Each of a pool cleaner's four track wheels turns on a fixed stub axle that stands out from a plastic hull. Taking the hull's boss face (18 mm across) as zero, there is an M8 × 1.25 threaded insert 12 mm deep behind it; outside it, two 12 × 24 × 6 mm ball bearings lie between 4.5 and 26.5 mm, and a side cover bears on the axle's end at 26.8 mm, pulled on by an M5 screw. Taking that screw out must not loosen the axle. The worst load is 200 N across the axle at 17.5 mm, when the cleaner is set down full of water. It lives in chlorinated or salt water. 80,000 a year.

Salt water and a ground bearing bore point to stainless 316. I turn it from hexagon bar, 19.05 mm across flats, so that the spanner faces come with the stock. Four millimetres of hexagon remain and seat on the boss.

The M8 stud is 11.5 mm long and stays clear of the insert's bottom. The 6.3 mm neck meets the thread 2 mm inside the insert. If the boss gave no support at all, 200 N × 19.5 mm = 3.9 N m would bend it there with 159 MPa, under the steel's yield of about 205.

A 15.5 mm shoulder meets only the bearing's inner ring. The seat is 11.98 mm, so the bearings slide on by hand, and a relief groove lets them reach the shoulder. The end stands 0.3 mm beyond the outer bearing: the cover clamps on steel and doesn't load the balls.

The stud is driven by a socket with locking compound, three times as tight as the M5 screw, so that screw comes out first. Two set-ups finish the piece.

CAD program (OpenSCAD, mm):

```openscad
// Axle.
// Seats for two 6901 bearings. A socket on the hexagon drives its M8 stud into the chassis's insert, with thread-locking compound,
// three times as tight as the M5 side screw in its other end.

$fn = 96;
eps = 0.01;

GAP = 0.3;  // from the outer bearing to the axle's end
WHEEL_X = 158;
HUB_FROM = 7;
HUB_W = 29;
AXLE_X = 160.5;
AXLE_D = 12;
HEX = 19.05;
HEX_L = 4;
SHOULDER_D = 15.5;
AXLE_STUD = 8;
STUD_L = 11.5;
NECK_D = 6.3;
AXLE_THREAD = 5;
AXLE_DRILL = 4.2;
AXLE_TAP_DEPTH = 11;
AXLE_DRILL_DEPTH = 14;
RELIEF_D = 11.6;
RELIEF_W = 2;

AXLE_END = WHEEL_X + HUB_W + GAP - AXLE_X;  // the side cover seats on the axle, so its screw doesn't load the balls
AXLE_CHAMFER = 0.5;
AXLE_SEAT = AXLE_D - 0.02;
AXLE_SHOULDER = WHEEL_X + HUB_FROM - AXLE_X;
STUD_CHAMFER = 0.8;
THREAD_CHAMFER = 0.2;

module turned_body() {
    stud = AXLE_STUD / 2;
    neck = NECK_D / 2;
    seat = AXLE_SEAT / 2;
    relief = AXLE_SHOULDER + RELIEF_W;
    rotate_extrude()
        polygon([
            [0, -STUD_L],
            [stud - STUD_CHAMFER, -STUD_L],
            [stud, STUD_CHAMFER - STUD_L],
            [stud, -RELIEF_W],
            [neck, -RELIEF_W],
            [neck, HEX_L],
            [SHOULDER_D / 2, HEX_L],
            [SHOULDER_D / 2, AXLE_SHOULDER],
            [RELIEF_D / 2, AXLE_SHOULDER],
            [RELIEF_D / 2, relief],
            [seat, relief],
            [seat, AXLE_END - AXLE_CHAMFER],
            [seat - AXLE_CHAMFER, AXLE_END],
            [0, AXLE_END]
        ]);
}

// Tapped hole with its countersink and tap drill, down from z = 0
module screw_hole() {
    thread = AXLE_THREAD / 2;
    drill = AXLE_DRILL / 2;
    rotate_extrude()
        polygon([
            [0, -AXLE_DRILL_DEPTH],
            [drill, -AXLE_DRILL_DEPTH],
            [drill, -AXLE_TAP_DEPTH],
            [thread, -AXLE_TAP_DEPTH],
            [thread, -THREAD_CHAMFER],
            [thread + THREAD_CHAMFER + eps, eps],
            [0, eps]
        ]);
}

module axle() {
    difference() {
        union() {
            cylinder(h = HEX_L, d = HEX / cos(30), $fn = 6);
            turned_body();
        }
        translate([0, 0, AXLE_END])
            screw_hole();
    }
}

axle();
```
